The hand carries a soft palm on the end of a robot's wrist. One shape serves left and right; 120 a year.

Datum: the middle of the wrist's roll axis. Along that axis (x) the servo has a turning face at each end, at x ±20 mm, each with four M2 threads on a 16 mm circle and a screw in its centre. The hand rolls from −80 to 110 degrees. The servo and the forearm's end stay inside a radius of 41.5 mm round the axis, and the hand must pass outside them. The wrist also bends about y, through the same point, from −80 to 110 degrees, and stands at 64. The forearm runs off from there as a bar 24 mm wide, 32 to 39.5 mm from the roll axis, on the side to which the hand turns at negative roll.

The palm's back is 78 × 44 mm, from x −55 to 23, and centred on the axis in y. It has screw holes at x −51 and 19, y ±16. Keep it as close to the wrist as you can, since every millimetre loads the arm.

It holds 0.74 kg. The servo stalls at 1.5 N m, and the robot, which weighs 3.4 kg, sometimes falls on its hands.

Both ends of the servo turn, so a U-shaped fork can hold the hand from two sides and needs no bearing of its own. The radius of 41.5 mm decides its depth: the floor lies 42 mm from the axis, and the palm's back 46.

The hand does not make its whole roll with the wrist bent, and I find no shape within the brief that would. Beyond a bend of about 39 degrees the forearm crosses the path of one leg of the fork: at the standing 64 degrees they meet at a roll of about −63 instead of −80, and at 110 degrees at about −40. To reach −80 at 64 degrees, a leg that serves left and right could be only 4 mm wide where it passes the forearm. Under the whole stall torque it would bear 1,500 / (3 × 4² / 6) = 188 MPa, and PLA breaks at about 50. A hand on one leg would clear the forearm on one side only, and the wrist bends both ways.

So I ask the controller's programmer for a limit, to be set before the hand is run: the wrist never bends more than 35 degrees either way while the roll is past −35. That keeps hand and forearm apart, but it does not meet the brief: standing at 64 degrees, the hand then rolls to −35 only. The lead engineer has to choose between accepting that, giving up the one shape for left and right, and having the wrist and forearm laid out anew. A left hand and its mirror image need their legs cut away only on the forearm's side, and keep 12 mm of width there: they reach −80 at 64 degrees, and bear 1,500 / (3 × 12² / 6) = 21 MPa under the whole stall torque. They would be weaker in a fall, and still need a limit at steeper bends.

The legs are 3 mm thick and 22 wide. Even if one leg takes the whole stall torque, it bears about 1,500 / (3 × 22² / 6) = 6 MPa below the screws, so PLA is ample for the servo. A fall is harder: the plate's rear end stands 32 mm out from the leg, and alone it reaches PLA's 50 MPa at about 50 × (44 × 4² / 6) / 32 = 180 N, some five times the robot's weight. The palm screwed to it helps by an unknown amount, so let a robot fall on one pair before the rest are printed. I print the hand on its side, and the layers then run round the bends of the U, where a fall would otherwise split it. It stands on the plate's edge, so the legs begin 11 mm above the bed and need support. The inner edges of the tips are bevelled, which lets the fork slide over the servo.

The floor widens into a plate of 78 by 44 by 4 mm that backs the whole palm. Four 2.5 mm holes take its screws from the wrist side, so none stands on the gripping face. A 7 mm window in each leg clears the servo's centre screw.

The part in build123d (millimetres):

```python
"""Hand."""

from math import acos, atan2, cos, degrees, hypot, radians, sin
from build123d import *

TWIN = 36
HORN_UP = 2
HORN_CIRCLE = 16
TWIN_FACE = TWIN / 2 + HORN_UP
WALL = 3  # under the head of a horn or case screw
GAP = 0.5  # width of the bevel inside each tip of the fork
LEAD = 0.4  # lead-in chamfer
M2 = (2.3, 4.3)
ST22 = (2.5, 4.7)
HAND_W, HAND_REACH, HAND_T = 22, 42, 4  # the floor clears the servo and the forearm's end
PALM_X = (-55, TWIN_FACE + WALL)
PALM_W = 44
PALM_SCREWS = [(x, y) for x in (PALM_X[0] + 4, PALM_X[1] - 4) for y in (-16, 16)]
CUT, KEEP = Mode.SUBTRACT, Mode.INTERSECT
ON_BASE = (Align.CENTER, Align.CENTER, Align.MIN)
WAYS = {"X": Vector(1, 0, 0), "Y": Vector(0, 1, 0), "Z": Vector(0, 0, 1)}
CENTRE = [(0, 0)]


def level(axis, at):
    return Plane.XZ.offset(-at) if axis == "Y" else {"X": Plane.YZ, "Z": Plane.XY}[axis].offset(at)


def facing(axis, at, spot=(0, 0), side=1):
    """A place on that level whose Z points along the axis, or against it."""
    plane = level(axis, at)
    return Location(Plane(plane.from_local_coords(spot), x_dir=plane.x_dir, z_dir=WAYS[axis] * side))


def sign(value):
    return 1 if value > 0 else -1


def polar(radius, angle, centre=(0, 0)):
    return centre[0] + radius * cos(radians(angle)), centre[1] + radius * sin(radians(angle))


def ring(diameter, centre=(0, 0), start=0, count=4):
    return [polar(diameter / 2, start + 360 * i / count, centre) for i in range(count)]


def outline(*corners):
    """A polygon; a third number rounds that corner."""
    with BuildSketch() as sketch:
        Polygon(*[corner[:2] for corner in corners], align=None)
        for x, y, *radius in corners:
            if radius:
                fillet(sketch.vertices().sort_by_distance((x, y, 0))[0], radius[0])
    return sketch.sketch


def hull(*circles):
    """The taut outline round circles (x, y, radius), listed anticlockwise; radius 0 is a corner."""
    pairs = list(zip(circles, circles[1:] + circles[:1]))
    normals = [degrees(atan2(b[1] - a[1], b[0] - a[0]) - acos((a[2] - b[2]) / hypot(b[0] - a[0], b[1] - a[1]))) for a, b in pairs]
    with BuildSketch() as sketch:
        with BuildLine():
            for (a, b), leaves, follows in zip(pairs, normals, normals[1:] + normals[:1]):
                Line(polar(a[2], leaves, a), polar(b[2], leaves, b))
                if b[2]:
                    ThreePointArc(polar(b[2], leaves, b), polar(b[2], leaves + (follows - leaves) % 360 / 2, b), polar(b[2], follows, b))
        make_face()
    return sketch.sketch


def fork(left, right, floor, back, tip, radius=4):
    """A U that opens from floor toward tip: left and right are (inside, outside) of its legs. The tips have a lead-in."""
    way = sign(tip - floor)
    return outline((left[1], tip), (left[1], back, radius), (right[1], back, radius), (right[1], tip), (right[0] + GAP, tip), (right[0], tip - 1.5 * way),
                   (right[0], floor, radius / 2), (left[0], floor, radius / 2), (left[0], tip - 1.5 * way), (left[0] - GAP, tip))


def slab(axis, start, end, sketch, mode=Mode.ADD, edge=0):
    """Extrudes a sketch between two levels; edge chamfers both rims."""
    body = extrude(level(axis, start) * sketch, amount=abs(end - start), dir=WAYS[axis] * sign(end - start), mode=Mode.PRIVATE).solid()
    if edge:
        rims = body.faces().sort_by(Axis((0, 0, 0), WAYS[axis]))
        body = body.chamfer(edge, None, rims[0].edges() + rims[-1].edges())
    add(body, mode=mode)


def boss(axis, start, end, diameter, spots=CENTRE, mode=Mode.ADD):
    with Locations(*[facing(axis, start, spot, sign(end - start)) for spot in spots]):
        Cylinder(diameter / 2, abs(end - start), align=ON_BASE, mode=mode)


def drill(axis, start, end, diameter, spots=CENTRE):
    boss(axis, start, end, diameter, spots, CUT)


def screw_holes(axis, face, head, far, size, spots):
    """Clearance holes from the level of the heads to the far side, counterbored from the face."""
    drill(axis, head, far, size[0], spots)
    if face != head:
        drill(axis, face, head, size[1], spots)


def horn_holes(axis, horn, face, centre=(0, 0)):
    """Four holes for a servo horn, and the window for its centre screw."""
    screw_holes(axis, face, horn + sign(face - horn) * WALL, horn, M2, ring(HORN_CIRCLE, centre))
    drill(axis, horn, face, 7, [centre])


outside, half, foot = TWIN_FACE + WALL, HAND_W / 2, -HAND_REACH - HAND_T
with BuildPart() as hand:
    slab("Y", -half, half, fork((-TWIN_FACE, -outside), (TWIN_FACE, outside), -HAND_REACH, foot, half, 4), edge=LEAD)
    slab("X", -outside, outside, hull((half, foot, 0), (0, 0, half), (-half, foot, 0)), KEEP)
    slab("Y", -PALM_W / 2, PALM_W / 2, outline((PALM_X[0], foot), (PALM_X[1], foot), (PALM_X[1], -HAND_REACH), (PALM_X[0], -HAND_REACH, 1.5)))
    drill("Z", -HAND_REACH, foot, ST22[0], PALM_SCREWS)
    for side in (-1, 1):
        horn_holes("X", side * TWIN_FACE, side * outside)

result = hand.part
```
